In a walking robot's hip, this part is turned by one drive and carries the next. 400 a year, left and right alike.

Datum: the point where the two drive axes cross at right angles; the first lies along y, the second along z.
- First drive: its output face is at y = −73 and looks along +y. It has a 16 mm pilot bore, 3 deep, and eight M5 threads on a 50 mm circle. A bearing ring of 60 mm bore sits on the output, 2.5 mm behind the face, and must be kept from sliding off.
- A fixed plate surrounds that output, with a 78 mm bore and its near face at y = −64.
- Second drive: 105 mm across, with a 1 mm chamfer round its lower edge, standing on z = −31 and reaching up. It has a 78 mm register 1 mm high and eight M4 screw places on an 88 mm circle. Its output faces down and turns a 68 mm flange.
- Peak loads: 270 N m about x, 150 about y, 100 about z.

The two drives stand at right angles, so the bracket is two plates in an L, milled from one block of 7075. A bolted joint at the corner would sit where the load is highest.

The lower plate is 8 mm thick and 100 mm wide at the corner. The 270 N m about x gives 270,000 / 1,067 mm³ = 253 MPa there, about two thirds of the yield of so thick a block. That sum leaves out the notch: in a sharp inner corner between the plates, repeated steps would start a crack. The corner therefore has a 1.5 mm radius, which eases the notch but doesn't end it: at the peak load it still raises the stress to about 1.6 × 253 = 405 MPa, just above the yield. Whether the corner outlasts the repeated steps is open, so a bracket must pass a fatigue test with the loads of walking before the robots are delivered. The chamfer on the second drive's lower edge clears it by 0.35 mm; a 2 mm radius would touch. The upright plate is 9 mm thick. It passes 1 mm from the second drive and 1.5 mm from the fixed plate.

A 64 mm boss reaches through the 78 mm bore to the first output. It ends in a 16 mm spigot that centres it and a thin rim, 2.5 mm long, that holds the bearing ring. The M5 heads are sunk from the second drive's side, because 1 mm of gap has no room for them.

A 78 mm bore in the lower plate takes the second drive's register and lets the flange turn. The part is tumbled for the edges that a chamfer mill can't reach, then anodised.

The model, in FreeCAD:

```python
"""Hip roll bracket."""

import math
import FreeCAD as App
import Part
from FreeCAD import Vector

X, Y, Z = Vector(1, 0, 0), Vector(0, 1, 0), Vector(0, 0, 1)
CLEAR = {2: 2.4, 2.5: 2.9, 3: 3.4, 4: 4.5, 5: 5.5, 6: 6.6, 8: 9}
COUNTERBORE = {2: 4.4, 2.5: 5.2, 3: 6.5, 4: 8, 5: 9.5, 6: 11}


def circle_of(d, count):
    """A bolt circle; it straddles the x axis."""
    angles = [math.radians((180 + 360 * k) / count) for k in range(count)]
    return [(d / 2 * math.cos(a), d / 2 * math.sin(a)) for a in angles]


def cylinder_y(d, start, end, point=(0, 0)):
    """A cylinder along Y, from one level to another; the point is in (x, z)."""
    return Part.makeCylinder(d / 2, abs(end - start), Vector(point[0], min(start, end), point[1]), Y)


def counterbored(m, points, under, seat, top):
    return ([cylinder_y(CLEAR[m], under, seat, p) for p in points]
            + [cylinder_y(COUNTERBORE[m], seat, top, p) for p in points])


def spigot(pilot, face, sign):
    """The pilot that centres a link in a drive's output."""
    return cylinder_y(pilot - SLIP, face, face + sign * SPIGOT)


def bearing_rim(shoulder, bearing, face, sign):
    """The rim on a link that holds the inner ring of a leg drive's output bearing against the carrier's shoulder."""
    end = face + sign * LIP
    return cylinder_y(shoulder, face, end).cut(cylinder_y(bearing[0] + RIM_PLAY, face, end))


FACE = 1
LIP = 2.5
SLIP = 0.04
SPIGOT, RIM_PLAY = 2.5, 0.4

# The medium leg drive
d = 105
bearing = (60, 76, 8)
pilot = 16
output, mount = (5, 8, 50), (4, 8, 88)
register, shoulder = bearing[1] + 2, bearing[0] + 4
output_holes, mount_holes = circle_of(output[2], output[1]), circle_of(mount[2], mount[1])

ROLL_FACE = -73
YAW_FACE = -32
ROLL_PLATE, BRACKET_T = (-53.5, -62.5), 8

(inner, outer), top = ROLL_PLATE, YAW_FACE + FACE
bottom = top - BRACKET_T
half = 50

# The upright plate, with a round top
roll_profile = Part.Wire([
    Part.LineSegment(Vector(-half, outer, bottom), Vector(half, outer, bottom)).toShape(),
    Part.LineSegment(Vector(half, outer, bottom), Vector(half, outer, 0)).toShape(),
    Part.Arc(Vector(half, outer, 0), Vector(0, outer, half), Vector(-half, outer, 0)).toShape(),
    Part.LineSegment(Vector(-half, outer, 0), Vector(-half, outer, bottom)).toShape(),
])
roll_plate = Part.Face(roll_profile).extrude(Y * (inner - outer))

# The flat plate; its inside corners are rounded, as a cutter leaves them
blend = 12
cx = half + blend
cy = -math.sqrt((d / 2 + blend) ** 2 - cx ** 2)
turn = math.atan2(-cy, cx)
tx, ty = d / 2 * math.cos(turn), -d / 2 * math.sin(turn)
mx, my = cx - blend * math.cos(turn / 2), cy + blend * math.sin(turn / 2)
yaw_profile = Part.Wire([
    Part.LineSegment(Vector(-half, outer, bottom), Vector(half, outer, bottom)).toShape(),
    Part.LineSegment(Vector(half, outer, bottom), Vector(half, cy, bottom)).toShape(),
    Part.Arc(Vector(half, cy, bottom), Vector(mx, my, bottom), Vector(tx, ty, bottom)).toShape(),
    Part.Arc(Vector(tx, ty, bottom), Vector(0, d / 2, bottom), Vector(-tx, ty, bottom)).toShape(),
    Part.Arc(Vector(-tx, ty, bottom), Vector(-mx, my, bottom), Vector(-half, cy, bottom)).toShape(),
    Part.LineSegment(Vector(-half, cy, bottom), Vector(-half, outer, bottom)).toShape(),
])
yaw_plate = Part.Face(yaw_profile).extrude(Z * BRACKET_T)

part = roll_plate.multiFuse([
    yaw_plate,
    cylinder_y(shoulder, outer, ROLL_FACE),
    spigot(pilot, ROLL_FACE, -1),
    bearing_rim(shoulder, bearing, ROLL_FACE, -1),
]).removeSplitter()

holes = counterbored(output[0], output_holes, ROLL_FACE, ROLL_FACE + 10, inner)
holes.append(Part.makeCylinder(register / 2, BRACKET_T + 2, Vector(0, 0, bottom - 1)))
holes += [Part.makeCylinder(CLEAR[mount[0]] / 2, BRACKET_T + 2, Vector(x, y, bottom - 1)) for x, y in mount_holes]
part = part.cut(holes).removeSplitter()

# The inner corner between the plates; the chamfer on the second drive's lower edge clears this radius
corner = [e for e in part.Edges if abs(e.CenterOfMass.y - inner) + abs(e.CenterOfMass.z - top) < 1e-4]
result = part.makeFillet(1.5, corner)
Part.show(result)
```
